In a robot's wrist, this shaft takes the innermost drive from a plug-in coupling to a bevel gear. It turns at up to 3,000 rpm with 29 N m.

Positions from the rear face of its ball bearing:
- Ball bearing 17 × 40 × 12, from 0 to 12 ahead.
- Bevel gear, bore 17, with a 0.5 mm shim pack on each side: 12 to 34.5 ahead in all, on a 5 × 5 × 20 key centred at 23. The mating gear's axis crosses 58 ahead.
- Needle cup for a 17 mm shaft, 187.5 to 199.5 behind, without an inner ring; a lip seal at 200.5 to 203.5 behind.
- Around the shaft, a hollow shaft of 22 mm bore, from 61 to 187.5 behind.
- Coupling with a module 0.8, 19-tooth spline, ending 206 behind; engagement at most 22 mm.
- The shaft goes in from the rear; the gear is pressed on afterwards.

Grease inside. 1,500 a year.

The needles run directly on the shaft, so its surface must be as hard as a bearing ring. That settles 16MnCr5: turned, keyed, splined, case-hardened and ground. The race is 16.99 mm. Needle cup and seal slide onto it from the rear, over the spline, and a sharp rear edge would cut the seal's lip. So that edge has a lead-in 1 mm long at 20°, which starts at 16.3 mm, below the spline's tips. That guides the needles but not the lip, which is about 16 mm across when free and would drop into the neck between spline and race. So the seal must go on over a thin sleeve, 16.85 mm inside and 17.15 mm outside, which covers spline and neck, ends on the lead-in and is then drawn off to the rear.

Since the shaft enters from the rear, it has one collar, 20 mm across, which stops against the ball bearing and leaves 1 mm all round inside the hollow shaft. At 20 mm right to the front it would hardly stop there: a 0.5 mm chamfer would end the flat at 19 mm, and the bearing's inner ring, with a corner of 0.6 to 1 mm, begins its own at 18.2 to 19 mm. So the collar's front 10 mm are 21.2 mm across, with the edges broken by 0.2 mm. Their flat reaches 20.8 mm and bears on the ring over a width of 0.9 mm or more, and they still pass through the 22 mm bore, with 0.4 mm all round. Ahead of it a 17.012 mm seat takes bearing and gear by a light press. A circlip beyond the front shim closes the stack, so moving shim leaves from one side to the other shifts the gear without changing the shaft.

The rear end has the 16.8 mm spline. A neck of 13.1 mm lets the hob run out and is the weakest section: 16 × 29,000 / (π × 13.1³) = 66 MPa in shear, which is low for this steel. The front end stops 19 mm short of the mating gear's axis.

The part in CadQuery (millimetres):

```python
"""Solid input shaft. z points ahead from the robot's elbow; the ball bearing's rear face is at z = 782."""

import math
import cadquery as cq

FOREARM_LENGTH = 1000
LEAD = 0.5
PRESSED = 0.012
RACE = 0.01
SHAFT_CLIP = (16.2, 1)  # DIN 471: groove, thickness
CLIP_PLAY = 0.1
KEY_WIDTH, KEY_HEIGHT, KEY_LENGTH, KEY_SUNK = 5, 5, 20, 3
SPLINE_MODULE, SPLINE_TEETH, SPLINE_PLAY = 0.8, 19, 0.04
SPLINE_D = round(SPLINE_MODULE * (SPLINE_TEETH + 2), 1)
SPLINE_NECK, SPLINE_END, END_FLOAT = 9, 22, 1.5  # from a shoulder: the hob's run-out, and the shaft's end
MUFF_SEAT = (33, 20)
SHIM = 0.5
BEARING_BORE, BEARING_WIDTH = 17, 12  # 6203
NEEDLE_BORE = 17  # HK1712
A4_FACE = -455
CROSS_X = -160
ROLL_NOSE = (55, 80)
SHAFT_TIP = 19
MITRE_FRONT = 24
MITRE_BACK = 46
MITRE_KEY = 35
MITRE_CLIP = MITRE_FRONT - SHIM
STOP_D, STOP_LONG, STOP_EDGE = 21.2, 10, 0.2  # the collar's front, which stops against the bearing's inner ring; its edges are only broken
RACE_LEAD = (1, 20)  # length and degrees; it starts below the spline's tips, and the seal's fitting sleeve ends on it


def polar(r, angle):
    return r * math.cos(math.radians(angle)), r * math.sin(math.radians(angle))


APEX = FOREARM_LENGTH + CROSS_X  # from the elbow
STAGGER = SPLINE_END + END_FLOAT
ARM_SHOULDER = FOREARM_LENGTH + A4_FACE - ROLL_NOSE[1] - END_FLOAT + 2 * STAGGER + MUFF_SEAT[1]
ARM_END = ARM_SHOULDER + SPLINE_END
WRIST_SHOULDER = {"A6": ARM_END + STAGGER, "A5": ARM_END + 2 * STAGGER}
WRIST_END = WRIST_SHOULDER["A6"] - SPLINE_END

# Spline, race, collar, and the seat of a bearing and a mitre gear
shoulder, race_end = WRIST_SHOULDER["A6"], WRIST_SHOULDER["A5"]
race, d = NEEDLE_BORE, BEARING_BORE
collar = APEX - MITRE_BACK - BEARING_WIDTH
stop, ground, (long, angle) = collar - STOP_LONG, race - RACE, RACE_LEAD
neck = round(SPLINE_MODULE * (SPLINE_TEETH - 2.5) - 0.1, 1)
spline_end = shoulder - SPLINE_NECK
seat, tip = d + PRESSED, APEX - SHAFT_TIP
clip = APEX - MITRE_CLIP
clip_end = clip + SHAFT_CLIP[1] + CLIP_PLAY

# (diameter, z) corners
outside = [
    (0, WRIST_END),
    (SPLINE_D - 2 * LEAD, WRIST_END), (SPLINE_D, WRIST_END + LEAD), (SPLINE_D, spline_end),
    (neck, spline_end), (neck, shoulder),
    (ground - 2 * long * math.tan(math.radians(angle)), shoulder), (ground, shoulder + long), (ground, race_end),
    (race + 3 - 2 * LEAD, race_end), (race + 3, race_end + LEAD), (race + 3, stop),
    (STOP_D - 2 * STOP_EDGE, stop), (STOP_D, stop + STOP_EDGE), (STOP_D, collar - STOP_EDGE), (STOP_D - 2 * STOP_EDGE, collar),
    (seat, collar), (seat, clip), (SHAFT_CLIP[0], clip), (SHAFT_CLIP[0], clip_end), (seat, clip_end),
    (seat, tip - LEAD), (seat - 2 * LEAD, tip),
    (0, tip),
]
shaft = (
    cq.Workplane("XZ")
    .polyline([(across / 2, z) for across, z in outside])
    .close()
    .revolve(360, (0, 0, 0), (0, 1, 0))
)

keyway = (
    cq.Workplane("YZ", origin=(d / 2 - KEY_SUNK, 0, APEX - MITRE_KEY))
    .slot2D(KEY_LENGTH, KEY_WIDTH, 90)
    .extrude(KEY_HEIGHT)
)
shaft = shaft.cut(keyway)


def gap_flank(module, teeth, backlash, count):
    """Points (radial, across) on one flank of an involute gap of 20 degrees, from the root to past the tip."""
    pitch, angle = module * teeth / 2, math.radians(20)
    base, root = pitch * math.cos(angle), pitch - 1.25 * module
    low, out = max(base, root), []
    for k in range(count):
        r = low + (pitch + 1.1 * module - low) * k / (count - 1)
        roll = math.acos(base / r)
        out.append((r, math.degrees((math.pi * module + 2 * backlash) / (4 * pitch) + math.tan(roll) - roll - math.tan(angle) + angle)))
    return [polar(root, out[0][1]), *[polar(r, a) for r, a in out]]


flank = gap_flank(SPLINE_MODULE, SPLINE_TEETH, SPLINE_PLAY, 7)
other = [(x, -y) for x, y in flank]
gap = (
    cq.Workplane("XY", origin=(0, 0, WRIST_END))
    .moveTo(*flank[0])
    .lineTo(*flank[1])
    .spline(flank[2:], includeCurrent=True)
    .lineTo(flank[-1][0] + 2, 0)
    .lineTo(*other[-1])
    .spline(other[-2:0:-1], includeCurrent=True)
    .lineTo(*other[0])
    .close()
    .extrude(spline_end - WRIST_END)
)
for k in range(SPLINE_TEETH):
    shaft = shaft.cut(gap.rotate((0, 0, 0), (0, 0, 1), k * 360 / SPLINE_TEETH))

result = shaft
```
